- Top or bottom bar of a transparent guard that stands out from the front of a clean-room machine, beside its loading places.
- Datum: the rail's axis, from the face of the wall bar. That bar is 40 wide and has one 6.6 hole on the axis. A 40 mm corner cube begins 440 out.
- The pane is 5 thick, stands in the plane of the axis and ends 12 from it.
- A light curtain's lead, 4.8 thick, meets the bottom rail from above, 422 out and 11.5 to the left or right, depending on the guard's hand. It must reach the wall unseen, through a hole 10 below the axis.
- A person leaning pushes 200 N sideways at mid-height on the outer edge, 480 from the wall bar. Two rails share it.
- No money for casting or moulding tools. 80 a year.

Pane slot, hidden cable way and screw hole all run lengthwise, so one extruded section provides them. Hollows 440 long could not be milled, and a die is the only tool needed. The bar is then sawn, drilled and tapped, and anodised after welding.

- **Section 40 x 40, edges rounded to 6.** It matches the wall bar and the corner cube, to which it is welded.
- **Slot 5.3 wide, 8 deep.** It holds the 5 mm pane without screws.
- **Two hollows, 11 x 33.** Either takes the lead. They leave 3 thick sides, where the metal resists sideways bending best: 100 x 480 / 5,000 mm³ is about 10 MPa.
- **Central port, tapped M6, 20 deep.** One screw holds the rail to the wall bar. The push pulls it with 100 x 480 / 20 = 2,400 N, or 120 MPa in an M6.
- **A 9 mm hole into each hollow, 422 out.** With both drilled, one piece serves left and right guards, top and bottom.

CAD program (CadQuery, mm):

```python
"""Tall guard rail. The light curtain's lead runs inside the lower one, on either hand."""

import cadquery as cq

GUARD_BAR, GUARD_R, GUARD_PANE_T, GUARD_SLOT, WALL_BAR_T = 40, 6, 5, 8, 10
TALL_GUARD = (490, 1080)
CURTAIN_LEAD_X = 11.5
CURTAIN_LEAD_Y = -432
LEAD_HOLE = 9


def guard_profile(length):
    """An extruded bar with a pane slot toward +y and a screw port."""
    bar = cq.Workplane("XY").rect(GUARD_BAR, GUARD_BAR).extrude(length).edges("|Z").fillet(GUARD_R)
    slot = (
        cq.Workplane("XY")
        .center(0, GUARD_BAR / 2)
        .rect(GUARD_PANE_T + 0.3, 2 * GUARD_SLOT)
        .extrude(length)
    )
    chambers = (
        cq.Workplane("XY")
        .rarray(23, 1, 2, 1)
        .rect(11, 33)
        .extrude(length)
        .edges("|Z")
        .fillet(3)
    )
    port = cq.Workplane("XY").circle(2.5).extrude(length)
    return bar.cut(slot).cut(chambers).cut(port)


def guard_rail(size):
    rail = guard_profile(size[0] - GUARD_BAR - WALL_BAR_T)
    return rail.cut(cq.Workplane("XY").circle(6 / 2).extrude(20))


lead_holes = (
    cq.Workplane("XZ", origin=(0, GUARD_BAR / 2, -CURTAIN_LEAD_Y - WALL_BAR_T))
    .pushPoints([(-CURTAIN_LEAD_X, 0), (CURTAIN_LEAD_X, 0)])
    .circle(LEAD_HOLE / 2)
    .extrude(10)
)

result = guard_rail(TALL_GUARD).cut(lead_holes)
```
